We need a rain cover for the hub of an eight-armed aircraft, 60 a year. It must come off for service.

Datum: the hub's axis and its upper plate's top face; the nose points to -y. The arms lie at 22.5° and every 45° from there.
- M3 threads in the plate: on each arm's line, 224 mm out.
- The plate's edge: flats 324 mm out between the arms, and on each arm's line a tab 96 mm wide that runs out to 350 mm. The arm under it is as wide.
- Screw heads on the plate, 10.5 mm across: 284.5 mm out and 31.5 mm either side of each arm's line, and 340 mm out and 41 mm either side.
- Under the cover: a hatch 414 mm across and 4 mm high, and leads up to 45 mm high behind the nose.
- Foam strips to close on: 326 to 336 mm out, tops 60 mm below the plate's top, on all flats but the two facing ±x. Battery plugs there must stay within reach.
- Antenna mast at (0, -283): flange 24 mm across, M12 × 1 stub 10 mm long, seated 26 mm up.

The cover is large, thin and lightly loaded, and only 60 are needed a year. Vacuum forming needs one simple tool, so I form it from 3 mm ASA sheet, which stands sun and rain and draws down to about 2.1 mm. The walls lean 3.5° to leave the tool.

Eight scallops run in over the arms and stop 211 mm out, just outside the hatch's 207. In them the skin lies on the plate, so the screws at 224 mm clamp it on metal. Farther out, notches widening from 34 to 49 mm either side of the arm's line clear the screw heads.

The skirt hangs 61 mm down and presses 1 mm into the foam. At ±x there is no skirt: the skin runs out level and is trimmed 332 mm out, which leaves the plugs free.

The mast stands in a well whose floor is flat and whose wall leans 9°. The stub passes a 12.5 mm hole there. The well has no outlet: rain stands about 6 mm deep in it, and would creep under a dry flange and through the 0.25 mm gap round the stub. So I have the flange bedded on a full ring of neutral-cure silicone, which doesn't attack ASA, before its nut is tightened. Between hole and flange edge the ring has 5.75 mm of flat floor to seal on. The mast comes off with the cover, so service leaves the seal alone; a mast that is unscrewed needs a fresh bed. Two raised ribs run along the roof. A router trims the edge and the notches.

The part in FreeCAD (millimetres):

```python
"""Canopy."""

import math
import FreeCAD as App
import Part
from FreeCAD import Vector

ARM_COUNT, FIRST_ARM = 8, 22.5
CLEAR = {3: 3.4, 4: 4.5, 5: 5.5, 6: 6.6}
CANOPY_T = 2.1
CANOPY_DRAFT = 3.5
CANOPY_ROUND = 3.5
CANOPY_LIP = 1.5
SKIRT_R, CANOPY_SIDE_TRIM, CANOPY_SCREW_R = 326.5, 332, 224
CANOPY_SKIRT = 61  # as deep as the router reaches beside the nose
SCALLOP_END, SCALLOP_MOUTH, LOBE_CORNER = (211, 41, 38), 53, 8.5
CANOPY_NOTCH = [(234, 34, 20), (324, 49, 0), (400, 49, 0)]
ROOF_FACETS = [(40, 90, 0.18), (8, 127, 0.48), (-45, 210, 0.6), (-90, 288, 0.83), (45, 99, 0.265), (90, 100, 0.28)]
SHELF, SHELF_ROUND, ROOF_ROUND = 12, 20, 70
ROOF_RIB = [(40, -158, 104), (60, -150, 100), (52, 15, 77), (32, -180, 85), (70, -168, 82), (52, 15, 66)]
MAST_AT, MAST_SEAT, MAST_PAD_D, MAST_WELL_DRAFT = (0, -283), 24, 50, 9  # rain stands in the well, so the mast's flange is bedded in neutral-cure silicone
MAST_THREAD = 12
ROOT_R = 350
UP = Vector(0, 0, 1)
AZIMUTHS = [FIRST_ARM + k * 360 / ARM_COUNT for k in range(ARM_COUNT)]


def polar(radius, angle):
    return radius * math.cos(math.radians(angle)), radius * math.sin(math.radians(angle))


def turned_by(point, angle):
    turned = App.Rotation(UP, angle).multVec(Vector(point[0], point[1], 0))
    return turned.x, turned.y


def both_sides(half):
    """An outline that is symmetric about its first axis."""
    return half + [(p[0], -p[1], *p[2:]) for p in reversed(half)]


def four(x, y):
    return [(x, y), (-x, y), (-x, -y), (x, -y)]


def outline(corners, grow=0, z=0):
    """A wire at height z through corners (x, y, radius); only an outline with all corners round can grow."""
    if sum(a[0] * b[1] - a[1] * b[0] for a, b in zip(corners, corners[1:] + corners[:1])) < 0:
        corners = corners[::-1]
    bends = []
    for before, at, after in zip(corners[-1:] + corners[:-1], corners, corners[1:] + corners[:1]):
        a, p, b = [Vector(q[0], q[1], z) for q in (before, at, after)]
        radius = at[2]
        if not radius:
            bends.append((p, None, p))
            continue
        u, v = (p - a).normalize(), (b - p).normalize()
        side = math.copysign(1, u.cross(v).z)  # 1 at a convex corner, -1 at a concave one
        reach = radius * math.tan(u.getAngle(v) / 2)
        out_u, out_v = Vector(u.y, -u.x, 0), Vector(v.y, -v.x, 0)
        centre = p - u * reach - out_u * (radius * side)
        middle = centre + (p - centre).normalize() * (radius + side * grow)
        bends.append((p - u * reach + out_u * grow, middle, p + v * reach + out_v * grow))
    edges = []
    for (start, middle, end), following in zip(bends, bends[1:] + bends[:1]):
        if middle is not None:
            edges.append(Part.Arc(start, middle, end).toShape())
        edges.append(Part.LineSegment(end, following[0]).toShape())
    return Part.Wire(edges)


def hole(at, d, depth):
    """A round cutter that enters at a point and goes up."""
    return Part.makeCylinder(d / 2, depth, Vector(*at))


def inner_edges(face):
    return [e for w in face.Wires if not w.isSame(face.OuterWire) for e in w.Edges]


def rise(face):
    """The z of the normal in the middle of a face."""
    u0, u1, v0, v1 = face.ParameterRange
    return face.normalAt((u0 + u1) / 2, (v0 + v1) / 2).z


CANOPY_HOLES = [polar(CANOPY_SCREW_R, a) for a in AZIMUTHS]


def bay_edge(flat, side):
    """How far out along an arm the hub's flat is met, at that distance to the side."""
    return (flat - side * math.sin(math.radians(FIRST_ARM))) / math.cos(math.radians(FIRST_ARM))


def canopy_roof(skin):
    """Rounded facets that run out in a flat shelf."""
    size = 2.6 * ROOT_R
    roof = Part.makeBox(size, size, ROOT_R, Vector(-size / 2, -size / 2, -ROOT_R / 2))
    for a, high, slope in ROOF_FACETS:
        for azimuth in sorted({a % 360, (180 - a) % 360}):
            normal = Vector(*polar(slope, azimuth), 1).normalize()
            above = Part.makeBox(8 * ROOT_R, 8 * ROOT_R, 2 * ROOT_R, Vector(-4 * ROOT_R, -4 * ROOT_R, 0))
            place = App.Placement(Vector(0, 0, high) - normal * ROOF_ROUND, App.Rotation(UP, normal))
            roof = roof.cut(above.transformed(place.toMatrix())).Solids[0]
    roof = roof.makeOffsetShape(ROOF_ROUND + skin, 1e-4)
    top = SHELF + skin
    roof = roof.fuse(Part.makeBox(4 * ROOT_R, 4 * ROOT_R, ROOT_R, Vector(-2 * ROOT_R, -2 * ROOT_R, top - ROOT_R)))
    shelf = [f for f in roof.Faces if len(f.Wires) > 1 and abs(f.CenterOfMass.z - top) < 1e-4][0]
    return roof.makeFillet(SHELF_ROUND - skin, inner_edges(shelf))


def drafted(plan, skin, low, high):
    """A prism whose plan holds at z = 0, grown by `skin`."""
    lean = math.tan(math.radians(CANOPY_DRAFT))
    return Part.makeLoft([outline(plan, skin - z * lean, z) for z in (low, high)], True, True)


def canopy_table(plan, skin):
    table = drafted(plan, skin, -CANOPY_SKIRT - 10, skin)
    return table.makeFillet(CANOPY_LIP + skin, [e for e in table.Edges if e.CenterOfMass.z > skin - 0.01])


def mast_well(skin):
    radius, depth = MAST_PAD_D / 2 - skin, 70
    seat = MAST_SEAT + skin
    well = Part.makeCone(radius, radius + depth * math.tan(math.radians(MAST_WELL_DRAFT)), depth, Vector(*MAST_AT, seat))
    return well.makeFillet(CANOPY_ROUND - skin, [e for e in well.Edges if e.CenterOfMass.z < seat + 0.01])


def convex_polyhedron(points):
    """The hull of points of which no four share a face."""
    faces = []
    for i, a in enumerate(points):
        for j, b in enumerate(points[:i]):
            for c in points[:j]:
                normal = (b - a).cross(c - a)
                heights = [normal.dot(p - a) for p in points]
                if max(heights) < 1e-6 or min(heights) > -1e-6:
                    faces.append(Part.Face(Part.makePolygon([a, b, c, a])))
    return Part.makeSolid(Part.makeShell(faces))


def canopy_form(skin):
    """The forming tool with a skin of this thickness on it: eight lobes on a table."""
    scallop = both_sides([SCALLOP_END, (bay_edge(SKIRT_R, SCALLOP_MOUTH), SCALLOP_MOUTH, LOBE_CORNER)])
    star = [(*turned_by(p, a), p[2]) for a in AZIMUTHS for p in scallop[2:] + scallop[:2]]
    hub = [(*polar(bay_edge(SKIRT_R - 1.5, 0), a), 10) for a in AZIMUTHS]
    sides = [(x, y, 10) for x, y in four(CANOPY_SIDE_TRIM + 30, 100)]
    tables = canopy_table(hub, skin).fuse(canopy_table(sides, skin)).removeSplitter()
    ribs = [convex_polyhedron([Vector(s * x, y, z) for x, y, z in ROOF_RIB]).makeOffsetShape(CANOPY_ROUND + skin, 1e-4) for s in (-1, 1)]

    form = drafted(star, skin, -CANOPY_SKIRT - 10, 125).common(canopy_roof(skin))
    walls = [e for f in form.Faces if 0 < rise(f) < 0.3 for e in f.Edges]
    rim = [e for f in form.Faces if rise(f) > 0.6 for e in f.Edges if any(e.isSame(w) for w in walls)]
    for start in sorted(rim, key=lambda e: e.Length, reverse=True):  # the rim is one smooth loop: the first edge that takes the blend carries it all round
        try:
            blended = form.makeFillet(CANOPY_ROUND + skin, [start])
        except Part.OCCError:
            continue
        if blended.isValid():
            form = blended
            break
    form = form.cut(mast_well(skin))
    front = min([f for f in form.Faces if len(f.Wires) > 1], key=lambda f: f.CenterOfMass.y)
    form = form.makeFillet(CANOPY_LIP + skin, inner_edges(front))
    return form.multiFuse([tables, *ribs])


def canopy_notches():
    notch = both_sides(CANOPY_NOTCH)
    plans = [outline([(*turned_by(p, a), p[2]) for p in notch], z=-ROOT_R) for a in AZIMUTHS]
    return [Part.Face(plan).extrude(Vector(0, 0, 2 * ROOT_R)) for plan in plans]


outside, inside = canopy_form(CANOPY_T), canopy_form(0)
canopy = outside.cut(inside)
canopy = canopy.common(Part.makeBox(2 * CANOPY_SIDE_TRIM, 3 * ROOT_R, ROOT_R, Vector(-CANOPY_SIDE_TRIM, -1.5 * ROOT_R, -CANOPY_SKIRT)))
canopy = canopy.cut(canopy_notches())
canopy = canopy.cut([hole((x, y, -1), CLEAR[3], CANOPY_T + 2) for x, y in CANOPY_HOLES] + [hole((*MAST_AT, MAST_SEAT - 1), MAST_THREAD + 0.5, CANOPY_T + 2)])

result = canopy
Part.show(result)
```
